Two of these join the arch of a delivery robot to its chassis, one at each side, 3,000 a year. Taking x from the robot's centre and z from the top plate's surface, the bracket screws down with four M6 at x 150 and 188, y ±22, on a plate that ends at x 204, and holds a 60 x 20 mm upright that leans in by 1 degree, with its inner face at x 224 at z 0 and four M6 screws coming through it from outside at z -31 and -69, y ±22. A 172 mm tyre turns just inside, its outer face at x 215 and its top as high as z -18; the worst load is 50 N pushing sideways on the upright 940 mm up, together with 240 N of weight, and a cable clip needs an M4 thread at (172, 10).

The side push is what sizes this part: 50 N × 940 mm = 47 N·m, and the weight on its 46 mm lever adds 11 N·m. The bracket is an angle, laser cut and bent from 6 mm S355, 64 mm wide. At the outer screw row 50.8 mm of width is left, so the stress is 58,000 / 305 = 190 MPa, a little over half of the yield strength. S235 would leave little in hand.

The leg hangs down between upright and tyre, about 4 mm clear of the rubber. That room rules out a thicker leg or nuts, so the M6 threads are tapped into the leg itself.

It is bent to the upright's lean, so the upright lies flat on it. The inside radius of 14 mm begins just past the plate's edge, so the foot sits flat too. Zinc plated.

The model, in build123d:

```python
"""Foot bracket. Here z is measured from the ground, so the top plate's surface is at z 200."""

import math
from build123d import *

LEAN = 1
HEEL_X, HEEL_Z, HEEL_R = 172, 110, 85
POST_T = 20
POST_DEPTH = 11
POST_Z = (120, 1130)
POST_SCREW_Y = 22
FOOT_T, FOOT_R, FOOT_W, FOOT_END, FOOT_BOLT_Z, FOOT_SCREW_X = 6, 14, 64, 138, (131, 169), (150, 188)
TOP_Z = 197
TOP_T = 3
CABLE_CLIP_X = 172
CABLE_CLIP_ARM = 10
CLEAR = {2: 2.4, 3: 3.4, 3.5: 4, 4: 4.5, 5: 5.5, 6: 6.6}
SIDES = (-1, 1)
SIN, COS = math.sin(math.radians(LEAN)), math.cos(math.radians(LEAN))
TOP_FACE = TOP_Z + TOP_T
POST_INSIDE = POST_DEPTH + POST_T


def side_x(z, depth=0):
    """x of the right side at that height, and at that depth in from the outside of the cover over the upright."""
    return HEEL_X + (HEEL_R - depth - (z - HEEL_Z) * SIN) / COS


def on_side(run, y=0, depth=0, way=1):
    """A place in the right upright, its z pointing out (1) or in (-1) and its x up."""
    return Plane((side_x(run) - depth * COS, y, run - depth * SIN), (-SIN, 0, COS), (way * COS, 0, way * SIN)).location


FOOT_PATH = [(FOOT_END, TOP_FACE + FOOT_T / 2), *((side_x(z, POST_INSIDE + FOOT_T / 2), z) for z in (TOP_FACE + FOOT_T / 2, POST_Z[0]))]
FOOT_SCREWS = [(x, s * POST_SCREW_Y) for x in FOOT_SCREW_X for s in SIDES]


def folded(path, t, width, plane=Plane.XZ, radius=None):
    """Sheet of thickness t bent along a middle line; the inside radius is t unless given."""
    points, radius = [Vector(p) for p in path], radius or t
    ways = [(b - a).normalized() for a, b in zip(points, points[1:])]
    mitres = [Vector(-a.Y - b.Y, a.X + b.X) * (t / 2 / (1 + a.dot(b))) for a, b in zip([ways[0], *ways], [*ways, ways[-1]])]
    with BuildPart() as sheet:
        with BuildSketch(plane) as section:
            Polygon(*[p - m for p, m in zip(points, mitres)], *[p + m for p, m in zip(points, mitres)][::-1], align=None)
            for p, m, a, b in zip(points[1:], mitres[1:], ways, ways[1:]):
                inward = m * math.copysign(1, a.cross(b).Z)
                fillet(section.vertices().sort_by_distance(p + inward)[0], radius)
                fillet(section.vertices().sort_by_distance(p - inward)[0], radius + t)
        extrude(amount=width / 2, both=True)
    return sheet.part


def holes(places, d, depth=30):
    """Through holes in the piece that is being built; tapped ones at their major diameter."""
    with Locations(places):
        Cylinder(d / 2, 2 * depth, mode=Mode.SUBTRACT)


def post_places(heights, depth, way=1):
    return [on_side(z, s * POST_SCREW_Y, depth, way) for z in heights for s in SIDES]


with BuildPart() as foot:
    add(folded(FOOT_PATH, FOOT_T, FOOT_W, radius=FOOT_R))
    holes([(x, y, TOP_FACE) for x, y in FOOT_SCREWS], CLEAR[6])
    holes(post_places(FOOT_BOLT_Z, POST_INSIDE), 6)
    holes([(CABLE_CLIP_X, CABLE_CLIP_ARM, TOP_FACE)], 4)

result = foot.part
```
